When a robot's elbow folds back too far, a padded pin must run into something solid.

- The piece stands on the flat rear face of a 20 mm plate of heat-treated aluminium, the datum, and points straight away from it.
- At the stop angle the pad's surface, 64 mm across, arrives 96 mm from that face and meets the piece 4 mm off its centre line.
- The worst push is 71 kN along the piece, towards the plate. It comes from the drive's peak torque and the arm's weight, acting 180 mm from the elbow axis.
- The plate may be drilled from the rear, but not through.
- It must be possible to replace the piece from outside with hand tools.
- Chips and coolant mist reach it.
- 1,200 are needed a year.

The push runs along the piece, so a plain round post in compression does the job. I turn it from C45 bar, 32 mm across and 96 mm long, and blacken it.

Two flats, 27 mm across, take a spanner at mid-length. They leave about 746 mm², so the worst push gives 71,000 / 746 = 95 MPa. Under the shoulder the plate carries it on about 690 mm², or 103 MPa. Landing 4 mm off centre roughly doubles both figures at one edge, which C45 and heat-treated aluminium still bear.

An M12 stud, 13 mm long and in one piece with the post, holds it in a blind thread. The stud only locates the post and keeps it from falling out, because the shoulder passes the force to the plate. A relief next to the shoulder lets it seat fully. The striking end has a 2 mm chamfer, so that its rim does not cut the pad.

The part in FreeCAD (millimetres):

```python
"""Stop post."""

import FreeCAD as App
import Part
from FreeCAD import Vector

PITCHES = {3: 0.5, 4: 0.7, 5: 0.8, 6: 1, 8: 1.25, 10: 1.5, 12: 1.75, 14: 2, 16: 2, 20: 2.5}


def flat(y, z, size, rise):
    """The block that a spanner flat takes away, from the flat outwards."""
    width, height = size
    y0 = y if y > 0 else y - rise
    return Part.makeBox(width, rise, height, Vector(-width / 2, y0, z - height / 2))


def turned(profile):
    """Revolves corners (radius, height) about Z."""
    points = [Vector(r, 0, z) for r, z in profile]
    section = Part.Face(Part.makePolygon(points + points[:1]))
    return section.revolve(Vector(0, 0, 0), Vector(0, 0, 1), 360)


def plain_turned(profile, *cuts):
    """A turned piece, less what is machined off it afterwards: here the two spanner flats."""
    piece = turned(profile)
    for cut in cuts:
        piece = piece.cut(cut)
    return piece


def threaded_end(d, pitch, length):
    """A thread with its relief, from the shoulder at 0 to the tip."""
    root = d / 2 - 0.8 * pitch
    return [(root, 0), (root, 2 * pitch), (d / 2, 2 * pitch), (d / 2, length - pitch), (d / 2 - pitch, length), (0, length)]


POST, POST_LENGTH, POST_STUD = 32, 96, 13
POST_THREAD = 12
STOP_POST = [
    *[(r, -z) for r, z in threaded_end(POST_THREAD, PITCHES[POST_THREAD], POST_STUD)[::-1]],
    (POST / 2, 0),
    (POST / 2, POST_LENGTH - 2),
    (POST / 2 - 2, POST_LENGTH),
    (0, POST_LENGTH),
]
POST_FLATS = [flat(y, POST_LENGTH / 2, (50, 22), 4) for y in (13.5, -13.5)]

result = plain_turned(STOP_POST, *POST_FLATS)
Part.show(result)
```
